Frame, cylinder and guide of a small two-jaw air gripper, 1,000 a year. Heights are from the base, lengths from the middle, in mm.

- Two 14.2 pistons with U-cups for a 14.3 bore, axis 13.5 up, at 7 bar. Their 4 mm drive pins rise through the roof and travel from 18.9 to 31.6 either side.
- End caps 17.9 across, inner faces at 49.2, held by retaining rings.
- Jaw stems 25.4 wide, undersides 30.75 up. Hardened rails 4.76 high, centred 34.4 up, backs 14.5 from the middle plane. The jaws run between them on rollers. Four 2 mm pins through the walls, 34.4 up at ±50.6, keep the rails from sliding out.
- Three M3 x 35 screws, 39.5 up at 0 and ±48.4, squeeze the walls onto the rails.
- Centring rocker on a 3 mm pivot pin, and two links above it, between 23.5 and 29.5 up. A 73 x 25 x 0.8 cover lies over them, flush with the channel's floor.
- M3 mounting on 25.4 x 12.7 with 3 mm dowels, base and back; two M4 screws through from the front, 27.2 up at ±40.2; two M5 air ports; 4 mm round switches.
- Up to 120 long, 45 wide, 0.35 kg, 100 °C.

The mass limit rules out steel, so this is 6061-T6, sawn from an extruded blank and milled on six sides. Hard anodising and honing give the pistons a hard bore. At 106 x 39.6 x 43.8 mm it holds the caps and the outer cross screws.

The channel is 26 mm wide, 0.3 mm clear of each stem. Its walls are 6.8 mm thick, 5.3 mm behind the rails, and free at the top, so the screws can bend them inward. The screws pass the front wall and thread into the rear one.

The rocker's well leaves 2.85 mm of roof over the bore. The links get shallower lanes, whose floors carry their outer ends. Each drive pin slot is 17.1 mm long, 0.2 mm more than the pin needs at either end, and the bore is undercut with a ramp at its inner end so that a seal pushed past isn't cut.

Two 4 mm galleries are drilled from both ends: one feeds the ends of the bore, the other links spare ports to its middle. A thinner drill would have to go too many diameters deep.

CAD program (CadQuery, mm):

```python
"""Body."""

from math import asin, degrees, radians, tan
import cadquery as cq

TRAVEL = 12.7  # each jaw
CORE = {3: 2.5, 4: 3.3, 5: 4.2}  # tap drills, ISO 261 coarse threads
DRILL_POINT = 140
REAM_STOCK = 0.2
REAM_SHORT = 0.6  # the reamer stops so far above the drill's cone
MOUTH = 0.2  # chamfer of tapped and reamed holes
LEAD_IN = 0.3
PRESS_IN_ALUMINIUM = 0.02
BODY_L, BODY_W, BODY_H = 106, 39.6, 43.8
END, SIDE = BODY_L / 2, BODY_W / 2
BODY_CHAMFER, END_EDGE, CHANNEL_EDGE = 2.25, 0.3, 0.2
CHANNEL_W, FLOOR_Z = 26, 30.6
WALL_Y = CHANNEL_W / 2
GROOVE_D, GROOVE_NECK = 4.3, 3.2
GROOVE_Y, GROOVE_Z = 15.3, 16.6
GROOVE_MOUTH, GROOVE_LIP_Y, GROOVE_BLEND = 6.5, 17.55, 0.8
BORE_D, BORE_Z = 14.3, 13.5
CAP_SEAT_D, CAP_SEAT_DEPTH = 18, 4.2
SEAL_RAMP = 30  # wherever a lip enters the bore or an O-ring its seat, also behind the ring groove
RING_MARGIN = 0.8
RING_GROOVE_D = 19
RING_GROOVE_W = 0.6
RING_GROOVE_END = RING_MARGIN + RING_GROOVE_W
GALLERY_D = 4  # drilled from both ends; a drill of the M3 core size would not reach the middle
BUSH_D, BUSH_L = 4.5, 4  # flush bushes in the galleries' mouths carry the M3 end ports
GALLERY_Y, CLOSE_Z, OPEN_Z = 10.7, 4.7, 6.9
OPEN_PORT, CLOSE_PORT = (0, 9.4), (37.8, 6.9)  # x, z on the front
PORT_THREAD, OPEN_PORT_DEPTH, CLOSE_PORT_DEPTH = 5, 6.5, 10.8
OPEN_FEED_DEPTH = 11.5  # from the middle port toward the bore
REAR_FEED_Z, REAR_FEED_DEPTH = 7.8, 12.5  # through the opening gallery toward the bore
CROSS_X = 47.5
CROSS_DEPTH, CROSS_FEED_D, CROSS_FEED_DEPTH = 11.5, 1.5, 20.5  # through the closing gallery, and on under each cap seat
END_CHOKE_D, END_CHOKE_Z, END_CHOKE_L = 0.5, 5.1, 1.3  # behind each piston
MIDDLE_CHOKE_D, MIDDLE_CHOKE_L = 0.7, 3.8  # between the pistons, at the end of either feed
BASE_PORT_X = 4.6
PURGE = (10.3, 27.2)
PURGE_DEPTH = 17
PLUG_THREAD = 4
ARROW_L, ARROW_W, ARROW_STEM, ARROW_BARB, ARROW_GAP, ARROW_DEPTH = 2.9, 2.4, 1, 0.8, 0.5, 0.3
OPEN_ARROWS_X, CLOSE_ARROWS_X = -10, 28.4
END_ARROWS_Y, END_ARROWS_Z = 15.9, 8.1
MOUNT_X, MOUNT_Z = 40.2, 27.2
MOUNT_D, MOUNT_CBORE_D, MOUNT_CBORE_DEPTH = 4.3, 7.4, 4.2  # for ISO 4762 M4
PATTERN_L, PATTERN_W = 25.4, 12.7  # M3 pattern on base and rear
PATTERN_THREAD, PATTERN_DRILL = 5.5, 7.2
REAR_PATTERN_Z, REAR_DOWEL_X = 17, 19.05
DOWEL_D, DOWEL_DEPTH = 3, 4  # H7 for ISO 8734
SCREW_X = 48.4
SCREW_Z = 39.5
SCREW_CLEAR, SCREW_CBORE_D, SCREW_CBORE_DEPTH = 3.4, 7, 3
WAY_Z = 34.4
WAY_H = 4.8
WAY_TONGUE = 1.5
WAY_BACK_PLAY = 0.01  # behind each way until the screws are tightened; the rollers' grade is picked to leave it
WAY_SEAT_Y = WALL_Y + WAY_TONGUE + WAY_BACK_PLAY
WAY_PIN_X = 50.6
WAY_PIN_D = 2
JAW_CLOSED_X = 17.5  # key slot of the closed jaw
DRIVE_PIN_D = 4
DRIVE_PIN_OFFSET = 1.4
PIN_CLOSED_X = JAW_CLOSED_X + DRIVE_PIN_OFFSET
PIN_SLOT_W = 4.4
SLOT_OVERRUN = 0.2
PIN_SLOT_X, PIN_SLOT_L = PIN_CLOSED_X + TRAVEL / 2, TRAVEL + DRIVE_PIN_D + 2 * SLOT_OVERRUN
UNDERCUT_D, UNDERCUT_L, UNDERCUT_PAST = 14.8, 2.4, 0.05
UNDERCUT_X = PIN_SLOT_X - PIN_SLOT_L / 2 - UNDERCUT_PAST
PIVOT_D = 3
EQ_RADIUS = 8.5
EQ_T = 4
LINK_L = 25
WELL_L, WELL_W, WELL_R, WELL_Z = 23.8, 19.2, 6, 23.5
LINK_Z = WELL_Z + EQ_T
LANE_L, LANE_Y0, LANE_Y1, LANE_R, LANE_Z = 35.8, -4, 10.5, 4.2, LINK_Z - 0.05
COVER_L, COVER_W, COVER_R, COVER_T, COVER_PLAY = 73, 25, 5, 0.8, 0.15
COVER_Z = FLOOR_Z - COVER_T


def equalizer_angle(opened):
    """Degrees from +Y toward +X of the right link's pin, with the jaws so far open."""
    x = PIN_CLOSED_X + opened
    return degrees(asin((x**2 + EQ_RADIUS**2 - LINK_L**2) / (2 * x * EQ_RADIUS)))


WELL_ANGLE = -(equalizer_angle(0) + equalizer_angle(TRAVEL)) / 2
BOTH = (1, -1)
SCREWS = [(x, SCREW_Z) for x in (0, -SCREW_X, SCREW_X)]
WAY_PINS = [(s * WAY_PIN_X, WAY_Z) for s in BOTH]
MOUNTS = [(s * MOUNT_X, MOUNT_Z) for s in BOTH]
CROSS_HOLES = [(s * CROSS_X, CLOSE_Z) for s in BOTH]
GALLERIES = [(-GALLERY_Y, CLOSE_Z), (GALLERY_Y, OPEN_Z)]
BASE_PORTS = [(BASE_PORT_X, -GALLERY_Y), (-BASE_PORT_X, GALLERY_Y)]
BASE_TAPS = [(s * PATTERN_L / 2, t * PATTERN_W / 2) for s in BOTH for t in BOTH]
BASE_DOWELS = [(s * PATTERN_L / 2, 0) for s in BOTH]
REAR_TAPS = [(x, REAR_PATTERN_Z + z) for x, z in BASE_TAPS]
REAR_DOWELS = [(s * REAR_DOWEL_X, REAR_PATTERN_Z + PATTERN_W / 2) for s in BOTH]
QUARTER_TURN = cq.Location((0, 0, 0), (0, 0, 1), 90)


def on_front(x, z):
    return cq.Location(cq.Plane((x, -SIDE, z), (1, 0, 0), (0, -1, 0)))


def on_rear(x, z):
    return cq.Location(cq.Plane((x, SIDE, z), (-1, 0, 0), (0, 1, 0)))


def on_end(side, y, z):
    return cq.Location(cq.Plane((side * END, y, z), (0, side, 0), (side, 0, 0)))


def on_base(x, y):
    return cq.Location(cq.Plane((x, y, 0), (1, 0, 0), (0, 0, -1)))


def along(x, z, way=1):
    """A place on the middle plane, its z along the body and its y up."""
    return cq.Location(cq.Plane((x, 0, z), (0, way, 0), (way, 0, 0)))


def placed(tool, places):
    """Copies of a tool at all its places."""
    return cq.Workplane(obj=cq.Compound.makeCompound([tool.val().moved(place) for place in places]))


def point_length(d):
    return d / 2 / tan(radians(DRILL_POINT / 2))


def ramp_length(step):
    return step / tan(radians(SEAL_RAMP))


def turned(outline):
    """A solid of revolution about Z from (radius, z) corners."""
    return cq.Workplane("XZ").polyline(outline).close().revolve(360, (0, 0, 0), (0, 1, 0))


def drilled(d, depth):
    return turned([(0, 0), (d / 2, 0), (d / 2, -depth), (0, -depth - point_length(d))])


def stepped(d, depth, pilot, pilot_depth, mouth):
    """A hole with a chamfered mouth, whose pilot goes deeper and ends in the drill's point."""
    return turned([(0, 0), (d / 2 + mouth, 0), (d / 2, -mouth), (d / 2, -depth), (pilot / 2, -depth),
                   (pilot / 2, -pilot_depth), (0, -pilot_depth - point_length(pilot))])


def tapped(d, thread, drill_depth):
    return stepped(d, thread, CORE[d], drill_depth, MOUTH)


def reamed(d, depth, mouth=MOUTH, tight=0):
    return stepped(d - tight, depth, d - REAM_STOCK, depth + REAM_SHORT, mouth)


def counterbored(d, depth, cbore_d, cbore_depth):
    return turned([(0, 0), (cbore_d / 2 + MOUTH, 0), (cbore_d / 2, -MOUTH), (cbore_d / 2, -cbore_depth), (d / 2, -cbore_depth), (d / 2, -depth), (0, -depth)])


def arrow_pair(outward):
    """Tail, neck, barb, tip and barb of two opposed arrows along x, on the middle line of their stroke."""
    near, far = (ARROW_GAP + ARROW_STEM) / 2, ARROW_GAP / 2 + ARROW_L - ARROW_STEM / 2
    tail, neck, tip = (near, far - ARROW_BARB, far) if outward else (far, near + ARROW_BARB, near)
    barb = (ARROW_W - ARROW_STEM) / 2
    return [[(s * tail, 0), (s * neck, 0), (s * neck, barb), (s * tip, 0), (s * neck, -barb)] for s in BOTH]


def arrows(outward):
    marks = cq.Workplane("XY")
    for tail, neck, *head in arrow_pair(outward):
        marks = (
            marks.polyline(head).close().offset2D(ARROW_STEM / 2, "arc").extrude(-ARROW_DEPTH)
            .pushPoints([((tail[0] + neck[0]) / 2, 0)])
            .slot2D(abs(tail[0] - neck[0]) + ARROW_STEM, ARROW_STEM).extrude(-ARROW_DEPTH)
        )
    return marks


def mirrored(half):
    """An outline that is symmetric about its second axis, from its right half."""
    return half + [(-u, v) for u, v in reversed(half)]


def body_section():
    """The outer profile with its two sensor grooves, over the body's length."""
    flare = (GROOVE_MOUTH - GROOVE_NECK) / 2
    lip = [(GROOVE_Y, GROOVE_NECK / 2), (GROOVE_LIP_Y, GROOVE_NECK / 2), (GROOVE_LIP_Y + flare, GROOVE_MOUTH / 2), (SIDE, GROOVE_MOUTH / 2)]
    groove = (
        cq.Workplane("YZ", origin=(-END, 0, GROOVE_Z))
        .polyline([(y, -z) for y, z in lip] + lip[::-1]).close().extrude(BODY_L)
        .moveTo(GROOVE_Y, 0).circle(GROOVE_D / 2).extrude(BODY_L)
    )
    return (
        cq.Workplane("XY").box(BODY_L, BODY_W, BODY_H, centered=(True, True, False))
        .edges("|X").chamfer(BODY_CHAMFER)
        .cut(groove)
        .cut(groove.rotate((0, 0, GROOVE_Z), (1, 0, GROOVE_Z), 180))
        .edges("|X").filter(lambda e: abs(e.Center().z - GROOVE_Z) < GROOVE_D / 2).fillet(GROOVE_BLEND)
    )


def pocket(length, width, radius, floor, top):
    """A rectangular pocket with rounded corners."""
    return cq.Workplane("XY", origin=(0, 0, floor)).rect(length, width).extrude(top - floor).edges("|Z").fillet(radius)


END_PORTS = [on_end(s, *p) for s in BOTH for p in GALLERIES]

seat, bore, ring = CAP_SEAT_D / 2, BORE_D / 2, RING_GROOVE_D / 2
lead = ramp_length(LEAD_IN)
cap_seat = turned([(0, 0), (seat + LEAD_IN, 0), (seat, -lead), (seat, -RING_MARGIN), (ring, -RING_MARGIN),
                   (ring, -RING_GROOVE_END), (seat + LEAD_IN, -RING_GROOVE_END), (seat, -RING_GROOVE_END - lead), (seat, -CAP_SEAT_DEPTH),
                   (bore + LEAD_IN, -CAP_SEAT_DEPTH), (bore, -CAP_SEAT_DEPTH - lead), (0, -CAP_SEAT_DEPTH - lead)])
ramp = ramp_length(UNDERCUT_D / 2 - bore)
undercut = turned([(0, -ramp), (bore, -ramp), (UNDERCUT_D / 2, 0), (UNDERCUT_D / 2, UNDERCUT_L), (0, UNDERCUT_L)])
wall = SIDE - WALL_Y
features = [
    # cylinder
    (cap_seat, [on_end(s, 0, BORE_Z) for s in BOTH]),
    (undercut, [along(s * UNDERCUT_X, BORE_Z, s) for s in BOTH]),
    # closing line
    (tapped(5, PORT_THREAD, CLOSE_PORT_DEPTH), [on_front(*CLOSE_PORT)]),
    (tapped(3, PLUG_THREAD, CROSS_DEPTH), [on_front(*p) for p in CROSS_HOLES]),
    (drilled(CROSS_FEED_D, CROSS_FEED_DEPTH), [on_front(*p) for p in CROSS_HOLES]),
    (drilled(END_CHOKE_D, CAP_SEAT_DEPTH + END_CHOKE_L), [on_end(s, 0, END_CHOKE_Z) for s in BOTH]),
    # opening line
    (tapped(5, PORT_THREAD, OPEN_PORT_DEPTH), [on_front(*OPEN_PORT)]),
    (drilled(CORE[3], OPEN_FEED_DEPTH), [on_front(*OPEN_PORT)]),
    (drilled(MIDDLE_CHOKE_D, OPEN_FEED_DEPTH + MIDDLE_CHOKE_L), [on_front(*OPEN_PORT)]),
    (tapped(3, PLUG_THREAD, REAR_FEED_DEPTH), [on_rear(0, REAR_FEED_Z)]),
    (drilled(MIDDLE_CHOKE_D, REAR_FEED_DEPTH + MIDDLE_CHOKE_L), [on_rear(0, REAR_FEED_Z)]),
    # base ports, seats of the end ports' bushes, and purge port
    (tapped(3, PATTERN_THREAD, PATTERN_DRILL), [on_base(*p) for p in BASE_PORTS]),
    (reamed(BUSH_D, BUSH_L, tight=PRESS_IN_ALUMINIUM), END_PORTS),
    (tapped(3, PLUG_THREAD, PURGE_DEPTH), [on_front(*PURGE)]),
    # preload screw threads, way pins and pivot pin
    (tapped(3, wall + 1, wall + 2), [on_rear(*p) for p in SCREWS]),
    (drilled(WAY_PIN_D, wall), [face(*p) for face in (on_front, on_rear) for p in WAY_PINS]),
    (reamed(PIVOT_D, WELL_Z + 1, LEAD_IN, PRESS_IN_ALUMINIUM), [on_base(0, 0)]),
    # mounting patterns
    (tapped(3, PATTERN_THREAD, PATTERN_DRILL), [on_base(*p) for p in BASE_TAPS] + [on_rear(*p) for p in REAR_TAPS]),
    (reamed(DOWEL_D, DOWEL_DEPTH), [on_base(*p) for p in BASE_DOWELS] + [on_rear(*p) for p in REAR_DOWELS]),
    # arrows beside the ports
    (arrows(True), [on_front(OPEN_ARROWS_X, OPEN_PORT[1])] + [on_end(s, END_ARROWS_Y, END_ARROWS_Z) * QUARTER_TURN for s in BOTH]),
    (arrows(False), [on_front(CLOSE_ARROWS_X, CLOSE_PORT[1])] + [on_end(s, -END_ARROWS_Y, END_ARROWS_Z) * QUARTER_TURN for s in BOTH]),
]

body = body_section().faces("|X").edges().chamfer(END_EDGE)

# channel, way seats, bore and galleries
end_plane = cq.Workplane("YZ", origin=(-END, 0, 0))
channel = end_plane.polyline(
    mirrored([(WALL_Y, FLOOR_Z), (WALL_Y, BODY_H - CHANNEL_EDGE), (WALL_Y + CHANNEL_EDGE, BODY_H)])
).close().extrude(BODY_L)
way_seats = cq.Workplane("XY", origin=(0, 0, WAY_Z)).box(BODY_L, 2 * WAY_SEAT_Y, WAY_H)
cylinder = cq.Workplane("YZ", origin=(-END, 0, BORE_Z)).circle(BORE_D / 2).extrude(BODY_L)
galleries = cq.Workplane("YZ", origin=(-END, 0, 0)).pushPoints(GALLERIES).circle(GALLERY_D / 2).extrude(BODY_L)
body = body.cut(channel.union(way_seats)).cut(cylinder).cut(galleries)

# cover seat, the links' lanes and the equalizer's well
cover_seat = pocket(COVER_L + 2 * COVER_PLAY, COVER_W + 2 * COVER_PLAY, COVER_R, COVER_Z, FLOOR_Z)
lane = pocket(LANE_L, LANE_Y1 - LANE_Y0, LANE_R, LANE_Z, COVER_Z).translate((LANE_L / 2, (LANE_Y0 + LANE_Y1) / 2, 0))
well = pocket(WELL_W, WELL_L, WELL_R, WELL_Z, COVER_Z).rotate((0, 0, 0), (0, 0, 1), WELL_ANGLE)
body = body.cut(cover_seat).cut(lane).cut(lane.rotate((0, 0, 0), (0, 0, 1), 180)).cut(well)

# drive pin slots
pin_slots = (
    cq.Workplane("XY", origin=(0, 0, BORE_Z))
    .pushPoints([(s * PIN_SLOT_X, 0) for s in BOTH])
    .slot2D(PIN_SLOT_L, PIN_SLOT_W)
    .extrude(LANE_Z - BORE_Z)
)
body = body.cut(pin_slots)

# preload screws and through mounting
body = body.cut(placed(counterbored(SCREW_CLEAR, SIDE, SCREW_CBORE_D, SCREW_CBORE_DEPTH), [on_front(*p) for p in SCREWS]))
body = body.cut(placed(counterbored(MOUNT_D, BODY_W, MOUNT_CBORE_D, MOUNT_CBORE_DEPTH), [on_front(*p) for p in MOUNTS]))
for feature, places in features:
    body = body.cut(placed(feature, places))

result = body
```
